Five of these stand between a robot's metal roof plate and the plastic top above it, and carry the top with its screen and buttons. Datum: the roof plate's upper face.

- The top's fixings end in a flat seat 39.5 mm above the datum, with an M4 stud pointing down, at most 10 mm long.
- From below, four of the five take an M4 screw that reaches up to 9 mm past the datum.
- On two of them this screw holds a flanged sleeve, which is lowered through a keyhole in the roof; the pillar then slides 10 mm forward. The keyholes have an 11 mm entry and a 6.4 mm slot, and the pillar must not drop into the entry.
- Load: a level push of 110 N on the top, on one pillar at worst.
- Dry, indoors.
- 1,000 a year.

The 11 mm keyhole entry sets the smallest foot. I take 14 mm round bar, which rests on the entry's rim and then slides forward over the slot.

Strength isn't the question. A foot that slides in a keyhole isn't clamped, so I count only the top end as held: 110 N over 39.5 mm bends the pillar there with about 4.3 N m, or 16 MPa. Aluminium 6061-T6 is enough, and light, high up on a tall robot.

Both ends are faced to a length of 39.5 mm, so that the top sits level on all five, and the edges are chamfered by 0.5 mm. Each end has an M4 thread 12 mm deep, which takes the 10 mm stud above and the screw below without either reaching the bottom. With the drill's run-on, 11 mm of solid bar remains between the two holes. All five are the same, so none can go in the wrong place.

The part in CadQuery (millimetres):

```python
"""Deck pillar."""

import cadquery as cq

WALL = 2.5
DECK_TOP = 1197
ROOF_Z = 1150
ROOF_T = 3
ROOF_TOP = ROOF_Z + ROOF_T
PILLAR_D = 14
PILLAR_THREAD = 12
HEAD_FOOT_T = 2


def tapped_hole(places, d, deep):
    """A blind thread under the open places, with the tap drill's run-on."""
    pitch = {4: 0.7, 6: 1, 8: 1.25}[d]
    drill = {4: 3.3, 6: 5, 8: 6.8}[d]
    return places.cboreHole(drill, d, deep, depth=deep + 3 * pitch)


DECK_UNDER = DECK_TOP - WALL
PILLAR_L = DECK_UNDER - HEAD_FOOT_T - ROOF_TOP
d = PILLAR_D
length = PILLAR_L
screw = 4
deep = PILLAR_THREAD

bar = cq.Workplane("XY").circle(d / 2).extrude(length).edges("%CIRCLE").chamfer(0.5)
for end in (">Z", "<Z"):
    bar = tapped_hole(bar.faces(end).workplane(origin=(0, 0, 0)), screw, deep)

result = bar
```
